- Closes the top of a steel box with mains parts inside a plate washer. Hoses run to its left and in front of it.
- Datum: x from the instrument's middle, y rearward, z from the bench.
- Box walls, tops at z 126.4: front wall's outer face y 106.5, left wall's x 8.5, right wall's x 154.5.
- The rear panel, y 197.5 to 199, ends at z 128 and can carry the lid.
- M3 threads in the front wall at x 30 and 135, z 119.5, reached from the front.
- A socket on the left wall reaches up to z 113.
- The housing is slid on over it later, with ribs passing at z 131.
- A hose leak may drip on it; nothing else loads it.
- 1,500 a year.

Drips from the left or the front must run off outside the box, so the lid is a flat sheet with a lip over each of those two walls. It is cut from 1.5 mm steel, bent twice, welded at one corner and zinc plated.

The sheet lies on the rear panel at z 128 and is 1.5 mm thick, which leaves 1.5 mm under the housing's ribs. Screw heads on top could foul them, so the screws go through the front lip instead.

That lip lies flat on the front wall and reaches down to z 115.4, far enough to surround the two holes. These are 3.8 mm wide for M3, which takes up the tolerance of the bends. The left lip overlaps its wall by 7 mm and stands 0.5 mm off it, so the lid drops on without jamming, and it ends above the socket.

On the right, where no hose runs, the edge is plain.

The front left corner is closed, because the walls end 1.6 mm under the sheet and a drip there could run into the box with the mains parts. Lips that stopped 2 mm short of the sheet's corner would leave a notch about 5 mm across, and lips that ended level with it would still stand 2.3 mm apart, which is wide for a weld in this sheet. So both lips run on until they meet in a mitre, and the seam is welded shut, flush inside, before plating.

The model, in CadQuery:

```python
"""Electrics lid. Screwed to the bulkhead, it lies on the rear panel; its lips hang over the two walls that face the wet side."""

from math import radians, sin
import cadquery as cq

DOWN = (0, 0, -1)
LEFT = (-1, 0, 0)
FORE = (0, -1, 0)
SHEET, SHEET_R = 1.52, 1.6
M3_CLEAR = 3.4
REAR = 199
BULKHEAD_X, BULKHEAD_Y, LID_Z = (8.5, 154.5), 106.5, 128
LID_SCREWS = [(x, 119.5) for x in (30, 135)]
LID_LIP = (11, 7)


def flange(start, out, up, width, leg, t=SHEET, r=SHEET_R):
    """A bend and its leg. start: the middle of the sheet's edge, on the face that becomes the outside."""
    plane = cq.Plane(origin=start, xDir=out, normal=cq.Vector(out).cross(cq.Vector(up)))
    outer, half = r + t, sin(radians(45))
    return (
        cq.Workplane(plane)
        .moveTo(0, 0)
        .threePointArc((outer * half, outer - outer * half), (outer, outer))
        .lineTo(outer, outer + leg)
        .lineTo(r, outer + leg)
        .lineTo(r, outer)
        .threePointArc((r * half, outer - r * half), (0, t))
        .close()
        .extrude(width / 2, both=True)
    )


PANEL_Y = REAR - SHEET
BULKHEAD_END = PANEL_Y - 0.3

left, front, top = BULKHEAD_X[0] - 0.5 + SHEET_R, BULKHEAD_Y + SHEET_R, LID_Z + SHEET
bend = SHEET + SHEET_R


def mitre(corner):
    """The waste on one side of the diagonal through the lid's corner."""
    return (
        cq.Workplane("XY", origin=(left, front, top + 1))
        .polyline([(-2 * bend, -2 * bend), (bend, bend), corner])
        .close()
        .extrude(-(bend + max(LID_LIP) + 2))
    )


# the lips meet at the mitre; the seam is welded shut before plating
front_lip = flange(
    ((left - bend + BULKHEAD_X[1]) / 2, front, top), FORE, DOWN, BULKHEAD_X[1] - left + bend, LID_LIP[0]
).cut(mitre((-2 * bend, bend)))
left_lip = flange(
    (left, (front - bend + BULKHEAD_END) / 2, top), LEFT, DOWN, BULKHEAD_END - front + bend, LID_LIP[1]
).cut(mitre((bend, -2 * bend)))

screw_holes = (
    cq.Workplane("XZ", origin=(0, BULKHEAD_Y, 0))
    .pushPoints(LID_SCREWS)
    .circle((M3_CLEAR + 0.4) / 2)
    .extrude(SHEET)
)

lid = (
    cq.Workplane("XY", origin=(left, front, LID_Z))
    .box(BULKHEAD_X[1] - left, REAR - 0.3 - front, SHEET, centered=False)
    .union(front_lip)
    .union(left_lip)
    .cut(screw_holes)
)

result = lid
```
